A 25 mm gearmotor drives each track of a small indoor robot through a short shaft, whose only bearing sits in a separate housing; this part holds the motor on the body's flat plastic wall and keeps the housing in line with it, 4,000 a year. About the motor's axis, the motor has a pilot 6.97 mm in diameter and 2.5 mm long with M3 threads at 8.5 mm radius, at 90 and 270°; the housing has a flange 40.97 mm in diameter and 3 mm thick, with a 23.5 mm recess for screw heads and three M3 holes at 17.5 mm radius, at 60, 180 and 300°, over inserts in the wall, which has a 25.7 mm opening. Peak torque is 0.75 N m, a belt passes at 26 mm radius from 2 mm off the wall outward, and a sprocket starts 6 mm off it.

Alignment decides this part: the shaft is held by the motor at one end and by the housing's bearing at the other, so both must share one axis. I turn it from aluminium 6061-T6, with the 7 mm bore for the pilot and a 41 mm seat for the flange. Each leaves 0.03 mm on the diameter.

The disc is 44 mm across, which clears the belt by 4 mm all round. It is 2 mm thick, and a lip 1.5 mm high and 1.5 mm wide forms the seat. The lip grips half of the flange's thickness and ends 3.5 mm off the wall, short of the sprocket.

Five 3.4 mm holes take the M3 screws. They are clearance holes, so the two turned seats do the centring. At peak torque the two motor screws, 17 mm apart, carry 44 N each.

The model, in CadQuery:

```python
"""Motor plate."""

import math
import cadquery as cq

CLEAR_M3 = 3.4
MOTOR_PILOT = 7
MOTOR_HOLES = [(0, 8.5), (0, -8.5)]
PLATE_D, PLATE_T, PLATE_LIP, PLATE_SEAT = 44, 2, 1.5, 41  # the lip centres the bearing housing on the motor's pilot
HOUSING_HOLES = [(17.5 * math.cos(math.radians(a)), 17.5 * math.sin(math.radians(a))) for a in (60, 180, 300)]


bore, seat, r, top = MOTOR_PILOT / 2, PLATE_SEAT / 2, PLATE_D / 2, PLATE_T + PLATE_LIP
plate = (
    cq.Workplane("XZ")
    .polyline([(bore + 0.3, 0), (r, 0), (r, top), (seat + 0.3, top), (seat, top - 0.3), (seat, PLATE_T), (bore, PLATE_T), (bore, 0.3)])
    .close()
    .revolve(360, (0, 0, 0), (0, 1, 0))
    .copyWorkplane(cq.Workplane("XY", origin=(0, 0, top)))
    .pushPoints(MOTOR_HOLES + HOUSING_HOLES)
    .hole(CLEAR_M3)
)

result = plate
```
